Rain and grit must stay off the belt drive at the end of a drone's arm. This is the upper half of the cover; the lower half meets it at z 0. Datum: rotor axis and arm tube axis; x outward, z up, in mm.

- Lower half's rim: 1 thick, an arc of radius 23 round the rotor axis and one of 9.5 round x -67, joined by tangents.
- Arm tube: 12 across, entering at the inner end.
- Metal carrier: top at z 7.1, with M2 threads at x -50, y ±8.2. It holds the tube from x -66 to -46.5.
- Belt drive: radius 19.4 round the rotor axis, top at z 6; the motor pulley's top is at z 6.25.
- Rotor hub: 21 across, turning, rising through the lid. The lid goes on over it.
- Blades sweep above z 16.
- 200 a year, as light as possible.

The lid only sheds water and fends off fingers and grit, so it is a 1 mm skin in sintered PA12. It follows the lower half's pear-shaped rim and closes in to a flat top at z 10. That leaves about 6 mm under the blades and nearly 3 mm over the motor pulley.

The hub comes through a 22.2 mm hole, 0.6 mm clear all round. This is the one opening in the top, and it can't be sealed without rubbing. If it lay flush in the flat top, water that lands there would run in through the gap and drop on the belt wheel. So a raised collar stands round it with the same 22.2 mm bore, 1 mm thick and 3 mm high. Its top at z 13 stays 3 mm under the blades. It turns away the water on the lid, but a little that runs down the hub itself can still get in. So the hub's designer is asked for a flat rubber ring on the hub, pushed on after the lid: 20 mm bore, 30 mm outside and 2 mm thick, from z 14 to 16. It turns with the hub, 1 mm above the collar, and reaches 2.9 mm beyond it all round, so that this water falls outside the collar. Without the ring, the lid alone doesn't keep all the rain off the belt drive.

A 0.9 mm lip drops 2 mm inside the lower half with 0.2 mm of play, to line up the two rims. It is left out at the inner end, where the carrier fills the space. A half-round notch there clears the tube by 0.3 mm.

Two bosses stand on the carrier's top. Each has a 1.3 mm seat under a sunk M2 head, so the screws pull on solid metal and not on the thin skin.

The model, in build123d:

```python
"""Pod lid."""

import functools
import math
from build123d import *

ROD_D = 12
M2_CLEAR = 2.4
LIP_PLAY = 0.2
POD_ROWS = [(10, 0, 19, -64, 5), (9.3, 0, 21, -66, 7.2), (7.6, 0, 22.4, -67, 8.8), (4.5, 0, 23, -67, 9.5), (0, 0, 23, -67, 9.5),
            (-6, 0, 22.8, -65.5, 9.8), (-13, 1, 22.3, -58.5, 11.8), (-21, 3, 21.5, -49.5, 14.3), (-28, 5.5, 20.6, -40, 16.6),
            (-32, 7, 19.9, -36, 17), (-34.3, 7.5, 18.7, -34.5, 16.4), (-35.5, 7.5, 16.5, -34, 14.5)]
POD_WALL = 1
BUMP_D, BUMP_Z, BUMP_R = 32, (-44, -33), 4.5
LID_SCREWS = [(-50, side * 8.2) for side in (-1, 1)]
LID_SEAT = 1.3
CARRIER_TOP = 7.1
SOCKET_X = (-66, -46.5)
MOTOR_X = -32.2
WHEEL_Z = (-1.5, 6)
HUB_D, HUB_TOP = 21, 22
COLLAR_WALL, COLLAR_H = 1, 3  # keeps the water on the lid out of the hub's hole
CUT = Mode.SUBTRACT
ON_FLOOR = (Align.CENTER, Align.CENTER, Align.MIN)


def polar(radius, angle):
    return Vector(radius, 0).rotate(Axis.Z, angle)


def both(half):
    return (-half, half)


def slab(x, y, z, mode=Mode.ADD):
    """A box between three pairs of limits, in the piece being built."""
    with Locations((sum(x) / 2, sum(y) / 2, sum(z) / 2)):
        Box(*(abs(b - a) for a, b in (x, y, z)), mode=mode)


def barrel(d, start, end, mode=Mode.ADD):
    """A cylinder between two points, in the piece being built."""
    way = Vector(end) - Vector(start)
    with Locations(Plane(start, z_dir=way)):
        Cylinder(d / 2, way.length, align=ON_FLOOR, mode=mode)


def upright(d, places, z, mode=Mode.ADD):
    """Upright bosses or holes between two heights."""
    with Locations([(x, y, min(z)) for x, y in places]):
        Cylinder(d / 2, abs(z[1] - z[0]), align=ON_FLOOR, mode=mode)


def pear(z, tilt, big, centre, small):
    """A section of the pod: two arcs and their tangents."""
    lean = 90 + math.degrees(math.asin((big - small) / -centre))
    a, b = polar(big, lean), Vector(centre, 0) + polar(small, lean)
    c, d = Vector(b.X, -b.Y), Vector(a.X, -a.Y)
    edges = [Edge.make_three_point_arc(d, (big, 0), a), Edge.make_line(a, b), Edge.make_three_point_arc(b, (centre - small, 0), c), Edge.make_line(c, d)]
    return Pos(0, 0, z) * Rot(0, -tilt, 0) * Wire(edges)


@functools.cache
def pod_body(wall=0.0):
    top, bottom = POD_ROWS[0][0], POD_ROWS[-1][0]
    squeeze = lambda z: z - wall * (max(z - 4.5, 0) / (top - 4.5) - max(-28 - z, 0) / (-28 - bottom))
    sections = [pear(squeeze(z), tilt, big - wall, centre + wall * 0.25 * (z < -10), small - wall) for z, tilt, big, centre, small in POD_ROWS]
    with BuildPart() as bump:
        upright(BUMP_D - 2 * wall, [(MOTOR_X, 0)], (BUMP_Z[0] + wall, BUMP_Z[1]))
        fillet(bump.edges().sort_by(Axis.Z)[0], BUMP_R - wall)
    with BuildPart() as part:
        add(Solid.make_loft(sections))
        add(bump.part)
    return part.part


@functools.cache
def hollow_pod():
    with BuildPart() as part:
        add(pod_body())
        add(pod_body(POD_WALL), mode=CUT)
        barrel(ROD_D + 0.6, (SOCKET_X[0] - 15, 0, 0), (SOCKET_X[0], 0, 0), CUT)
    return part.part


z, tilt, big, centre, small = POD_ROWS[4]
rim = lambda inset: Face(pear(z, tilt, big - inset, centre, small - inset))
with BuildPart() as lip:
    extrude(rim(POD_WALL / 2), amount=1.5, dir=(0, 0, 1))
    extrude(rim(POD_WALL + LIP_PLAY), amount=-2, dir=(0, 0, 1))
    extrude(rim(POD_WALL + LIP_PLAY + 0.9), amount=3, both=True, mode=CUT)
    slab((centre - small, SOCKET_X[1] + 3), both(big), both(3), CUT)
with BuildPart() as bosses:
    upright(6.6, LID_SCREWS, (CARRIER_TOP, POD_ROWS[0][0]))
    add(pod_body(POD_WALL / 2), mode=Mode.INTERSECT)
with BuildPart() as part:
    add(hollow_pod())
    split(bisect_by=Plane.XY, keep=Keep.TOP)
    add(lip.part)
    add(bosses.part)
    upright(HUB_D + 1.2 + 2 * COLLAR_WALL, [(0, 0)], (POD_ROWS[0][0] - POD_WALL / 2, POD_ROWS[0][0] + COLLAR_H))
    upright(HUB_D + 1.2, [(0, 0)], (WHEEL_Z[1], HUB_TOP), CUT)
    upright(M2_CLEAR, LID_SCREWS, (CARRIER_TOP, HUB_TOP), CUT)
    upright(4.4, LID_SCREWS, (CARRIER_TOP + LID_SEAT, HUB_TOP), CUT)

result = part.part
```
